Insulation for one flank of a stator tooth in a 230 V servo motor, between the steel and the coil.
- Tooth: 11.5 mm wide; its flank runs from the shoe at radius 36.2 mm to the yoke at 52.4 mm, with a 0.3 mm root radius. The steel is 60 mm long.
- A moulded cap at each end carries on the tooth's width for 4.5 mm, where its top is rounded with R2.
- Coil: ten rows at 1.44 mm pitch. It is two layers (2.7 mm) high beside the shoe and four (5.2 mm) beside the yoke, and must touch steel nowhere.
- Creepage from coil to steel round the ends: 3 mm.
- Class F; the winding runs at about 112 °C and is potted.
- 240,000 a year.

The flank, the shoe and the yoke all need covering, and the section doesn't change along the tooth. A channel drawn from class F polyester and cut to length does it with no mould.

It is 0.5 mm thick. Between shoe and yoke that leaves 15.2 mm. Ten rows take 14.4 mm, and each layer nests half a pitch along from the one below, so the coil needs 15.1 mm. The liner can't be any thicker. The two legs differ because the coil does: 3.4 mm beside the shoe and 7.6 mm beside the yoke, measured from the tooth's flank, so both reach past the outermost layer.

The length is 65 mm. It laps each end cap by 2.5 mm, which with its own thickness makes the 3 mm path to the steel, and it ends where the cap's rounding starts. The coil holds it down, so it needs no glue.

The model, in CadQuery:

```python
"""Slot liner."""

import cadquery as cq

STACK_L = 60
TOOTH_W = 11.5
SLOT_X = 36.2
YOKE_X = 52.4
YOKE_R = 0.3
LINER_T, LINER_LEGS, LINER_LAP = 0.5, (3.4, 7.6), 2.5  # the liner laps the end cap at each end of the stack

LINER_L = STACK_L + 2 * LINER_LAP


def make_slot_liner():
    """A channel between tooth and coil; the path round its end to the iron is 3 long. z = 0 is the middle of the stack."""
    y, t = TOOTH_W / 2, LINER_T
    short, long = (y + leg for leg in LINER_LEGS)
    return (
        cq.Workplane("XY")
        .polyline([
            (SLOT_X, short), (SLOT_X, y), (YOKE_X, y), (YOKE_X, long),
            (YOKE_X - t, long), (YOKE_X - t, y + t), (SLOT_X + t, y + t), (SLOT_X + t, short)])
        .close()
        .extrude(LINER_L / 2, both=True)
        .edges("|Z").edges("<Y")
        .fillet(YOKE_R)
    )


result = make_slot_liner()
```
